- Lines the service opening in the middle of a press's upper mould platen and stiffens its edges.
- The opening must stay at least 250 mm square inside.
- Datum: the platen's finished working face. The face plate is 45.7 mm thick, with a cut-out 303 mm square, its corners rounded to 15.5 mm.
- Behind the plate stand two ribs, 100 mm high and 300 mm apart, one along each of two opposite edges. The other two edges have no rib.
- The mould presses on the working face with 0.62 MPa. It must not touch this part or the joint round it.
- Twelve a year. Foam and release agent get into the opening.

Two edges of the cut-out have no rib, so this part must bridge 300 mm there. If each wall carries a strip of face 150 mm wide, the load is 0.62 × 150 × 300 = 28 kN and the moment about 1 kN·m. A wall 10 mm thick and 143 mm deep then sees 31 MPa.

A length of 300 × 300 × 10 square tube in S355 gives all four walls at once. The ribs are set against it once it is in the plate, so it needs no play between them. It leaves 280 mm clear, and its rounded corners are easy to wipe. Four separate plates would need four more welds.

It is sawn to 143 mm. It ends flush with the backs of the ribs and stops 2.7 mm short of the working face, so the mould bears on neither the tube nor its weld. The 1.5 mm gap all round in the cut-out takes up the tolerance of a flame-cut edge. The tube's own side may be 1%, or 3 mm, over size, which would fill that gap, so the tube is measured first and the cut-out is burnt 3 mm wider than it.

CAD program (CadQuery, mm):

```python
"""Upper window. z = 0 is the middle of its length; the platen's working face lies at z = 74.2."""

import cadquery as cq

FACING = 4
TUBE_WALL, TUBE_R = 10, 14
WINDOW = 300
SKIRT_BELOW = 3
UPPER_FACE_T = 50 - FACING
UPPER_WEB = 100
UPPER_WINDOW_L = UPPER_FACE_T - SKIRT_BELOW + UPPER_WEB
w = WINDOW
h = WINDOW
length = UPPER_WINDOW_L
wall = TUBE_WALL
r = TUBE_R

bore = (
    cq.Workplane("XY")
    .box(w - 2 * wall, h - 2 * wall, length)
    .edges("|Z")
    .fillet(r - wall)
)

result = cq.Workplane("XY").box(w, h, length).edges("|Z").fillet(r).cut(bore)
```
